A gearbox with a hollow output shaft hangs on the end of a track's drive shaft. One M12 hexagon bolt in the shaft's end pulls the two together, and this part goes under its head. We use 300 a year.

The hollow shaft has a 32 mm bore and a 50 mm outside diameter, and it turns in a housing opening of 50.4 mm. Its end face is the datum. The drive shaft ends 2 mm inside it, so the part bridges an open bore. The bolt is 30 mm long, its head is 18 mm across flats and its thread in the shaft is 28 mm deep. It is tightened to 20 Nm, about 8.3 kN. The place is inside the chassis, damp and salty.

A plain thick disc bridges the bore, so I laser-cut it from S235. Bare, it would rust in the salty damp, so it is zinc-plated after cutting.

It spans 7 mm from the edge of the bolt's head to the edge of the 32 mm bore. Treating that as a strip round the head, 8.3 kN bends it to 172 MPa at 6 mm thickness. At 5 mm it would be 248 MPa, past S235's yield, and a standard M12 washer, 24 mm across, would drop into the bore.

The outside is 46 mm. That gives a 7 mm wide seat on the hollow shaft's end and stays 2 mm inside its edge, so the disc can't rub on the housing even if it sits off centre in its 13.5 mm hole. With 6 mm of disc and the 2 mm gap, 22 mm of the bolt remains in the shaft, nearly twice its diameter.

The model, in CadQuery:

```python
"""Shaft washer."""

import cadquery as cq

CLEAR = {3: 3.4, 4: 4.5, 5: 5.5, 6: 6.6, 8: 9, 10: 11, 12: 13.5}


def ring(bore, d, length, start=0):
    return (
        cq.Workplane("XY")
        .workplane(offset=start)
        .circle(d / 2)
        .circle(bore / 2)
        .extrude(length)
    )


SHAFT_WASHER = (46, 6)

result = ring(CLEAR[12], *SHAFT_WASHER)
```
